To give a robot its full reach, a 250 mm length of hollow forearm goes between the turning tube and the wrist. Take the rear joint as z = 0. There the tube's 228 mm flange brings a 149.89 mm spigot, 5 mm long, a 12 mm dowel at 0°, and twelve M12 screws that reach 22 mm in. Dowel and screws lie on a 100 mm radius, the screws in threes, 16° apart, about 45°, 135°, 225° and 315°.

A loose plastic bush, 131.4 mm outside, ends at z = 5.8 and must not creep forward. The 85 mm cable tube inside it reaches z = 13, and cables go on to the wrist. At z = 250 the wrist has a recess of 150 mm, 6 mm deep, with M12 threads and a dowel hole in the same pattern. The rear joint bears 3.5 kN, 3.5 kN m of bending and 3.6 kN m of torque. Users clamp hoses to the sides. Yearly need: 1,500.

Stiffness matters more than strength here. A round section of 172 mm outside and 140 inside has a section modulus of 280,000 mm³, so 3.5 kN m gives only about 12 MPa. Ductile iron, sand-cast with its core, makes tube, flanges and ribs in one.

The rear face has a 150 mm recess, 6 mm deep, for the spigot. Its floor runs inward as a lip with a 114 mm opening. The lip overlaps the bush by 8.7 mm all round and leaves it 0.2 mm endways, so the bush needs no fastener, and the cable tube passes freely.

The front repeats the tube's joint: a 149.89 mm spigot, a dowel hole and twelve clear holes through a 28 mm flange. Four ribs stiffen it between the groups of screws. Between the ribs, milled lands give hardened washers a flat, bare seat 26 mm from the joint. A flat pad on each side has two M10 threads for hose clamps.

The part in FreeCAD (millimetres):

```python
"""Extender."""

import math
import FreeCAD as App
import Part
from FreeCAD import Vector

STOCK = 4  # on machined faces of castings
LEAD_IN = 0.8
PITCH = {3: 0.5, 4: 0.7, 5: 0.8, 6: 1, 8: 1.25, 10: 1.5, 12: 1.75, 16: 2, 20: 2.5, 24: 3}
CLEARANCE = {3: 3.4, 4: 4.5, 5: 5.5, 6: 6.6, 8: 9, 10: 11, 12: 13.5, 16: 17.5}
X, Y, Z = Vector(1, 0, 0), Vector(0, 1, 0), Vector(0, 0, 1)
AXES = {"x": X, "y": Y, "z": Z}


def spot(axis, level, u=0, v=0):
    """The point at that level along an axis; u and v are the two other coordinates, in the order x, y, z."""
    return Vector(*{"x": (level, u, v), "y": (u, level, v), "z": (u, v, level)}[axis])


def spots(axis, level, points):
    return [spot(axis, level, *p) for p in points]


def polar(radius, angle):
    return radius * math.cos(math.radians(angle)), radius * math.sin(math.radians(angle))


def triples(radius, start, spread):
    """Four groups of three on a circle."""
    return [polar(radius, start + 90 * k + step) for k in range(4) for step in (-spread, 0, spread)]


def oblong(u0, u1, v0, v1, radius=0):
    return [(u0, v0, radius), (u1, v0, radius), (u1, v1, radius), (u0, v1, radius)]


TUBE_R = 86
LIP_R = 57
EXTENDER = 250
JOINT_R = 114
JOINT_SPIGOT, JOINT_PLAY, JOINT_FLANGE = 150, 0.11, 28  # the spigots fit H8/f8
JOINT_WASHER, LAND_TURN = (13, 20, 2), 45  # ISO 7092, hardened; each three lie on a bare, milled land between two ribs
JOINT_SCREW, JOINT_LENGTH = 12, 50
JOINT_PLACES = triples(100, LAND_TURN, 16)
JOINT_DOWEL = (100, 0)


def section(axis, level, points):
    """A face inside straight lines and corner arcs, from the corners (u, v, radius) of a closed outline."""
    corners = [spot(axis, level, *p[:2]) for p in points]
    radii = [p[2] if len(p) > 2 else 0 for p in points]
    bends = []
    for before, p, after, radius in zip(corners[-1:] + corners, corners, corners[1:] + corners, radii):
        if not radius:
            bends.append((p, None, p))
            continue
        a, b = (before - p).normalize(), (after - p).normalize()
        half = a.getAngle(b) / 2
        reach = radius / math.tan(half)
        middle = p + (a + b).normalize() * (radius / math.sin(half) - radius)
        bends.append((p + a * reach, middle, p + b * reach))
    edges = []
    for (start, middle, end), following in zip(bends, bends[1:] + bends):
        if middle is not None:
            edges.append(Part.Arc(start, middle, end).toShape())
        if (following[0] - end).Length > 1e-6:
            edges.append(Part.LineSegment(end, following[0]).toShape())
    return Part.Face(Part.Wire(edges))


def slab(axis, low, high, points, edge):
    """An outline extruded between two levels, its two rims rounded by edge."""
    solid = section(axis, low, points).extrude(AXES[axis] * (high - low))
    rims = [e for e in solid.Edges
            if min(abs(e.CenterOfMass.dot(AXES[axis]) - level) for level in (low, high)) < 0.01]
    return solid.makeFillet(edge, rims)


def turned(profile):
    """A profile (radius, level, corner radius) revolved about the z axis."""
    return section("y", 0, profile).revolve(Vector(0, 0, 0), Z, 360)


def hole(at, up, d, depth, thread=0, pitch=0):
    """A drilled hole from its mouth; up points out of the metal. With thread, d is tapped so deep."""
    r, core = d / 2, round(d - pitch + 0.01, 1) / 2
    wall = [(r, -thread), (core, -thread)] if thread else []
    room = turned([(0, 0.5), (r, 0.5), *wall, (core, -depth), (0, -depth - 0.6 * core)])
    return room.transformed(App.Placement(at, App.Rotation(Z, up)).toMatrix())


def tapped(places, up, size, thread):
    pitch = PITCH[size]
    return [hole(at, up, size, thread + math.ceil(2 * pitch), thread, pitch) for at in places]


def joint_ribs(start, end):
    """Four ribs that run up to a flange between its groups of screws."""
    knee = start + 0.6 * (end - start)
    outline = [(-TUBE_R + 6, start), (TUBE_R - 6, start), (JOINT_R - 3, knee, 20),
               (JOINT_R - 3, end), (3 - JOINT_R, end), (3 - JOINT_R, knee, 20)]
    return [slab(axis, -20, 20, outline, 5) for axis in "xy"]


def front_flange(end):
    return [(TUBE_R, end - JOINT_FLANGE, 3), (JOINT_R, end - JOINT_FLANGE, 3), (JOINT_R, end + STOCK),
            (JOINT_SPIGOT / 2 + STOCK, end + STOCK), (JOINT_SPIGOT / 2 + STOCK, end + 5 + STOCK), (0, end + 5 + STOCK)]


def spigot_profile(end):
    r = (JOINT_SPIGOT - JOINT_PLAY) / 2
    return [(r - LEAD_IN, end + 5), (r, end + 5 - LEAD_IN), (r, end), (JOINT_R + 2, end)]


def joint_holes(end):
    heads = spots("z", end - JOINT_FLANGE, JOINT_PLACES)
    return [*[hole(at, -Z, CLEARANCE[JOINT_SCREW], JOINT_FLANGE + 0.5) for at in heads],
            hole(spot("z", end, *JOINT_DOWEL), Z, 12, 17)]


def joint_lands(end):
    """The four slots whose front walls are the seats of a flange's washers."""
    seat = end - JOINT_FLANGE + JOINT_WASHER[2]
    slot = Part.makeBox(JOINT_R - TUBE_R + 1.5, 92, 18, Vector(TUBE_R - 0.5, -46, seat - 18))
    slot = slot.makeFillet(8, [e for e in slot.Edges if e.BoundBox.XLength > 1])
    return [slot.rotated(Vector(0, 0, 0), Z, LAND_TURN + 90 * k) for k in range(4)]


def extender_casting():
    body = turned([(0, -STOCK), (JOINT_R, -STOCK), (JOINT_R, 36, 6), (TUBE_R, 56, 16), *front_flange(EXTENDER)])
    pads = slab("x", -TUBE_R - 14, TUBE_R + 14, oblong(-26, 26, 20, EXTENDER - 16, 10), 6)
    for piece in [*joint_ribs(EXTENDER - 110, EXTENDER - 12), pads]:
        body = body.fuse(piece).removeSplitter()
    bore = turned([(0, -9), (JOINT_SPIGOT / 2 - STOCK, -9), (JOINT_SPIGOT / 2 - STOCK, 2), (LIP_R, 2), (LIP_R, 14),
                   (70, 27), (70, 200), (62, 220), (62, 300), (0, 300)])
    return body.cut(bore)


def joint_socket():
    """The face and recess that take the flange behind."""
    r = JOINT_SPIGOT / 2
    return turned([(0, -STOCK - 5), (JOINT_R + 5, -STOCK - 5), (JOINT_R + 5, 0), (r + LEAD_IN, 0), (r, LEAD_IN), (r, 6), (0, 6)])


def socket_holes():
    """The dowel hole and threads that take the flange behind."""
    thread = math.ceil(JOINT_LENGTH - JOINT_FLANGE + 1.5 * PITCH[JOINT_SCREW])
    return [*tapped(spots("z", 0, JOINT_PLACES), -Z, JOINT_SCREW, thread),
            hole(spot("z", 0, *JOINT_DOWEL), -Z, 12, 17)]


extender = extender_casting()
extender = extender.cut(turned([(0, EXTENDER + 5), *spigot_profile(EXTENDER), (JOINT_R + 2, 300), (0, 300)]))
extender = extender.cut(joint_socket())

side_holes = [h for s in (1, -1) for h in tapped(spots("x", s * (TUBE_R + 14), [(0, 80), (0, 160)]), X * s, 10, 15)]
for room in socket_holes() + joint_holes(EXTENDER) + side_holes + joint_lands(EXTENDER):
    extender = extender.cut(room)

result = extender.removeSplitter()
Part.show(result)
```
